Inductive switches on a robot need a steel target in two places: under a sliding carriage and on the side of a vertical arm. One design should serve both.

In each place the switch's end is 29 mm from the mounting face, senses steel at up to 8 mm and works best at about half that. The mounting face has two 6.6 mm holes, 40 apart along the direction of travel. Under the carriage they pass through a 50 mm plate; on the arm, through 2 mm sheet. The carriage trips its switch as the target's leading edge reaches the switch's axis, and may slide 30 mm further before it stops. The switch must still see the target then. The area is oily. Two per robot makes 240 a year.

The gap sets the height: 29 mm less a 4 mm sensing distance leaves 25 mm. Square bar of 25 mm gives that straight from stock, so the piece only has to be sawn and tapped.

It is 70 mm long. When the carriage has slid its last 30 mm past the trip point, 40 mm of steel is still to come and the switch stays covered. A target shorter than 30 mm would pass right over and let the signal clear.

Two M6 threads, 40 mm apart, run right through. Long screws reach them through the thick carriage plate, and short ones through the arm's sheet, where the bar also serves as the nut. S235 is magnetic, which gives the switch its full range, and zinc plating protects it in place of paint. The bar is symmetrical and cannot be fitted the wrong way round.

The model, in build123d:

```python
"""Switch dog."""

from build123d import *

UP = (0, 0, 1)
RIGHT = (1, 0, 0)
BACK = (0, 1, 0)
DOG, DOG_L, DOG_SCREWS = 25, 70, (-20, 20)


def at(origin, z=UP, x=None):
    """A place with its z axis, and its x axis where that matters."""
    return Plane(origin, x_dir=x or (BACK if abs(z[0]) > 0.9 else RIGHT if z[0] == 0 else UP), z_dir=z).location


def block(xs, ys, zs, mode=Mode.ADD):
    with Locations((sum(xs) / 2, sum(ys) / 2, sum(zs) / 2)):
        Box(abs(xs[1] - xs[0]), abs(ys[1] - ys[0]), abs(zs[1] - zs[0]), mode=mode)


def about(size):
    return -size / 2, size / 2


def holes(d, mouths, depth, face=UP):
    """Holes from a face that looks the given way."""
    with Locations(*[at(mouth, face) for mouth in mouths]):
        Hole(d / 2, depth)


with BuildPart() as piece:
    block(about(DOG_L), about(DOG), (0, DOG))
    holes(6, [(x, 0, DOG) for x in DOG_SCREWS], DOG)

result = piece.part
```
